Below a robot's front bumper, the front axle's pivot and steering lie open to stones and posts. A guard is needed there. Datum: x forward from the front axle, y from the centre line, z from the floor.

- Two steel bumper arms, y = ±75 to ±81, carry it. Their front edges slope from x = 36, z = 160 to x = 51, z = 183.5, where the arms turn forward overhead.
- Behind it are the pivot screw's head, 24 mm across at z = 152, reaching x = 30, and lugs at y = ±67 to ±73 whose front edges run from x = 36, z = 170 to x = 52, z = 187.
- Steered tyres reach in to y = ±185.
- Ground clearance: at least 70 mm.
- A narrow post may push with the drive's rated 145 N. Dents from harder hits are acceptable.
- 100 a year, black.

The guard leans forward by 28 degrees towards its top, so a low obstacle is pushed down and under. It reaches from z = 136 to 182.6, just below the arms' overhang.

A middle panel covers the pivot screw's head, all but its lowest 5 mm. Two side facets sweep back by 13 degrees in plan and carry the cover out to y = ±139, well inside the tyres' reach; they also turn a glancing post outward. Each facet has a small slot near its lower edge.

S235 welds straight to the arms. A smooth post at the middle presses square to the sheet with 145 / cos 28° = 164 N across the 150 mm between the arms. In 3 mm sheet, 41 mm deep there, that gives about 100 MPa against a yield of 235. A harder hit dents it, as allowed.

The facets' outer ends set the thickness. A post there presses with 175 N, 60 mm out from the arm, where 47 mm of depth is left beside the slot. In 2 mm sheet that would give about 335 MPa, 100 over the yield; in 3 mm it gives about 149. The sheet's back lies against the arms' front edges. Its outer face ends at z = 181, because the leaning sheet's back edge stands 1.6 mm higher; that leaves 0.9 mm under the overhang.

One laser-cut blank and two folds make the part.

CAD program (FreeCAD, mm):

```python
"""Skid plate. Here x starts 275 mm behind the front axle: take 275 off for the brief's x. y and z are the brief's."""

import math
import FreeCAD as App
import Part
from FreeCAD import Vector


def sin(degrees):
    return math.sin(math.radians(degrees))


def cos(degrees):
    return math.cos(math.radians(degrees))


SHEET = 3  # 2 would yield under a post at a facet's outer end
SKID_X, SKID_Z, SKID_TOP, SKID_LEAN, SKID_SWEEP = 310.2, 145, 181, 28, 13  # of the outer face; the back meets the arms


def both(points):
    """An outline that is symmetric in y, from its left half."""
    return [*points, *flipped(points)[::-1]]


def flipped(points):
    return [(p[0], -p[1], *p[2:]) for p in points]


def outline(points):
    """A flat face through corners (x, y, z), or (x, y, z, radius) where they are rounded."""
    corners = [Vector(*p[:3]) for p in points]
    starts, ends, arcs = [], [], []
    for k, p in enumerate(points):
        corner = corners[k]
        if len(p) > 3:
            back = (corners[k - 1] - corner).normalize()
            ahead = (corners[(k + 1) % len(corners)] - corner).normalize()
            half = back.getAngle(ahead) / 2
            reach = p[3] / math.tan(half)
            middle = corner + (back + ahead).normalize() * (p[3] / math.sin(half) - p[3])
            starts.append(corner + back * reach)
            ends.append(corner + ahead * reach)
            arcs.append(Part.Arc(starts[k], middle, ends[k]).toShape())
        else:
            starts.append(corner)
            ends.append(corner)
            arcs.append(None)
    edges = []
    for k, arc in enumerate(arcs):
        edges.append(Part.LineSegment(ends[k - 1], starts[k]).toShape())
        if arc:
            edges.append(arc)
    return Part.Face(Part.Wire(edges))


SKID_CREASE = [Vector(SKID_X + (z - SKID_Z) * sin(SKID_LEAN) / cos(SKID_LEAN), y, z) for y, z in ((59, SKID_Z), (75, SKID_TOP))]
SKID_INWARD = Vector(-cos(SKID_LEAN), 0, sin(SKID_LEAN))
FACET_INWARD = (SKID_CREASE[1] - SKID_CREASE[0]).cross(Vector(-sin(SKID_SWEEP), cos(SKID_SWEEP), 0)).normalize()


def on_facet(y, z, inside=0):
    """A point of the skid plate's left facet, so far behind its outer face."""
    return (inside + FACET_INWARD.dot(SKID_CREASE[0] - Vector(0, y, z))) / FACET_INWARD.x, y, z


# The bend has inside radius SHEET; the flats stop at its tangent lines
along = (SKID_CREASE[1] - SKID_CREASE[0]).normalize()
angle = SKID_INWARD.getAngle(FACET_INWARD)
setback = 2 * SHEET * math.tan(angle / 2)


def trimmed(corner, direction):
    """Where an edge that leaves the crease at this corner meets the bend's tangent line."""
    return tuple(corner + direction * (setback / direction.cross(along).Length))


middle = [trimmed(corner, Vector(0, -1, 0)) for corner in SKID_CREASE]
rim = [(*on_facet(y, z), 3) for y, z in ((139, SKID_TOP), (131, 167), (103, 136), (74, 136))]
facet = [
    trimmed(SKID_CREASE[0], Vector(*rim[-1][:3]) - SKID_CREASE[0]),
    trimmed(SKID_CREASE[1], Vector(*rim[0][:3]) - SKID_CREASE[1]),
    *rim,
]

centre_plate = outline(both(middle)).extrude(SKID_INWARD * SHEET)
facet_plate = outline(facet).extrude(FACET_INWARD * SHEET)
slot = outline([(*on_facet(y, z), 1) for y, z in ((74, 145), (104, 145), (100, 140), (80, 140))])
facet_plate = facet_plate.cut(slot.extrude(FACET_INWARD * SHEET))

# The bend ends square to the crease
low = SKID_CREASE[0] + along.cross(SKID_INWARD) * setback
high = Vector(*middle[1])
through = SKID_INWARD * SHEET
section = Part.Face(Part.makePolygon([low, high, high + through, low + through, low]))
bend = section.revolve(low + through * 2, SKID_INWARD.cross(FACET_INWARD).normalize(), math.degrees(angle))

left = [bend, facet_plate]
right = [s.mirror(Vector(0, 0, 0), Vector(0, 1, 0)) for s in left]
result = centre_plate.multiFuse(left + right).removeSplitter()
Part.show(result)
```
